This is the right-hand upright of a bedside chest, 564 mm tall and 270 mm deep. Measure from the front lower corner of its inner face: y rearward, z up.

- Four rails are centred at z = 306, 384, 462 and 540. Their 6 mm tenons start 8 mm below centre: 9 mm long at y 40–65, 3.5 mm long at y 12–40.
- Behind each rail, a 16 mm high runner enters 3 mm. At mid-height its 4 mm thick tongue, just as deep in the side, runs 5 mm forward into the rail's groove, to y 60. Its 3 mm screw at y 165 reaches 12 mm from the inner face.
- 6 mm dowels at y 45, 105, 165 and 225 enter 11 mm at z 7.5, and 14 mm into the top end, 6 mm from the inner face.
- A 4 mm back sits flush on a 10 mm wide seat.
- Strap screws (2.5 mm) reach 10.5 mm in at z 7.5 and every rail centre: outside at y 16 and 33.5, and in front 7.5 mm from the outer face.
- A 3 mm edging completes the front.
- Load: 370 N down. Humidity: 30–70%. Quantity: 300 a year.

Runners and rails are fixed at set points along a 270 mm depth, so the panel must not move with humidity. I choose 15 mm veneered plywood. The deepest mortise is 10 mm and leaves 5 mm behind it; the pilots for the runner screws end 13 mm in and leave 2 mm.

Mortises, runner grooves and back rebate all open on the inner face, so the router cuts them in one setting. The mortises have round ends because a cutter leaves them. The runner grooves are 3 mm deep and open to the rear, so runners can slide in after the rails are glued.

Strap screws and tenons share the same heights. The tenons sit low on the rails, so the 1.8 mm pilots pass 1 mm above the mortises. The dowel holes in the top end and the outer pilots are bored afterwards in a jig. The panel stops 3 mm short of the front, for its edging.

The part in CadQuery (millimetres):

```python
"""Right side."""

import cadquery as cq

DEPTH = 270
HEIGHT = 635
FOOT_H = 56
BOARD = 15  # veneered plywood
PLY = 4  # back, dust panel, drawer bottoms and splines
LIP = 3  # lippings go on after the veneer, so that their glue lines show
FIT = 0.2  # play of a tongue or panel in its groove
SPARE = 1  # a hole, slot or seat is this much deeper or longer than what goes into it
REBATE = 10  # width of the seat for the back
TOP_Z = HEIGHT - BOARD
SIDE_H = TOP_Z - FOOT_H
BACK_Y = DEPTH - PLY
RAILS, RAIL_H, RAIL_PITCH, LOWEST_RAIL = 4, 16, 78, 306
LEVELS = [LOWEST_RAIL + i * RAIL_PITCH for i in range(RAILS)]
RAIL_D = 65
TENON_T, TENON_L, TENON_Y = 6, 9, 40  # barefaced, and set back behind the strap's screws
HAUNCH_L, HAUNCH_Y = 3.5, 12  # it keeps an open drawer from twisting the rail
TENON_STEPS = [(HAUNCH_Y, HAUNCH_L), (TENON_Y, TENON_L)]
RUNNER_W, HOUSING = 22, 3  # a runner, and how deep it sits in the side
RUNNER_L = BACK_Y - RAIL_D - SPARE
GROOVE = 6
TRIM_L = 12
TRIM_PILOT = 1.8
CASE_L = 25
CASE_PILOT = 2.1
RUNNER_PILOT = CASE_L - RUNNER_W + GROOVE + SPARE
DOWEL_D, DOWEL_L, DOWEL_IN = 6, 25, 11  # DIN 68150 dowels, and how far they go into a board's face
DOWELS, DOWEL_PITCH, DOWEL_X = 4, 60, 6  # in each joint; the top's stand back from the side's inner face
DOWEL_Y = [DEPTH / 2 + (i - (DOWELS - 1) / 2) * DOWEL_PITCH for i in range(DOWELS)]
BRASS = 1.5
STRAP_LEVELS = [BOARD / 2, *LEVELS]
STRAP_FRONT = (7.5, 33.5)
STRAP_SIDE = (16, STRAP_FRONT[1])  # screws of the side leg; the first passes behind the front screw
TRIM_DEPTH = TRIM_L - BRASS + SPARE
ROUT_R = 3.5  # corners of routed pockets


def holes(plane, offset, points, diameter, depth):
    """Plain holes from the offset plane; a negative depth runs against its normal."""
    return cq.Workplane(plane).workplane(offset=offset).pushPoints(points).circle(diameter / 2).extrude(depth)


def make_left_side():
    """Origin: inner face, front of the case, lower end."""
    side = cq.Workplane("XY").box(BOARD, DEPTH - LIP, SIDE_H, centered=False).translate((-BOARD, LIP, 0))

    # rebate for the back
    side = side.cut(cq.Workplane("XY").box(REBATE, PLY, SIDE_H, centered=False).translate((-REBATE, BACK_Y, 0)))

    # housings for the runners, open to the rear
    side = side.cut(
        cq.Workplane("YZ")
        .pushPoints([(RAIL_D - GROOVE + DEPTH / 2, z) for z in LEVELS])
        .rect(DEPTH, RAIL_H + FIT)
        .extrude(-HOUSING)
        .edges("|X")
        .fillet(ROUT_R)
    )

    for y, length in TENON_STEPS:  # stepped mortises for the rails
        side = side.cut(
            cq.Workplane("YZ")
            .pushPoints([((y + RAIL_D) / 2, z - (RAIL_H - TENON_T) / 2) for z in LEVELS])
            .slot2D(RAIL_D - y + TENON_T + FIT, TENON_T + FIT)
            .extrude(-length - SPARE)
        )

    side = (
        side.cut(holes("YZ", 0, [(y, BOARD / 2) for y in DOWEL_Y], DOWEL_D, -DOWEL_IN - SPARE))
        .cut(holes("XY", SIDE_H, [(-DOWEL_X, y) for y in DOWEL_Y], DOWEL_D, -(DOWEL_L - DOWEL_IN + SPARE)))
        .cut(holes("YZ", -HOUSING, [(RAIL_D + RUNNER_L / 2, z) for z in LEVELS], CASE_PILOT, -RUNNER_PILOT))
    )

    # pilots for the straps
    front = [(STRAP_FRONT[0] - BOARD, z) for z in STRAP_LEVELS]
    outer = [(y, z) for z in STRAP_LEVELS for y in STRAP_SIDE]
    return side.cut(holes("XZ", 0, front, TRIM_PILOT, -TRIM_DEPTH)).cut(
        holes("YZ", -BOARD, outer, TRIM_PILOT, TRIM_DEPTH)
    )


left = make_left_side()

result = left.mirror("YZ")
```
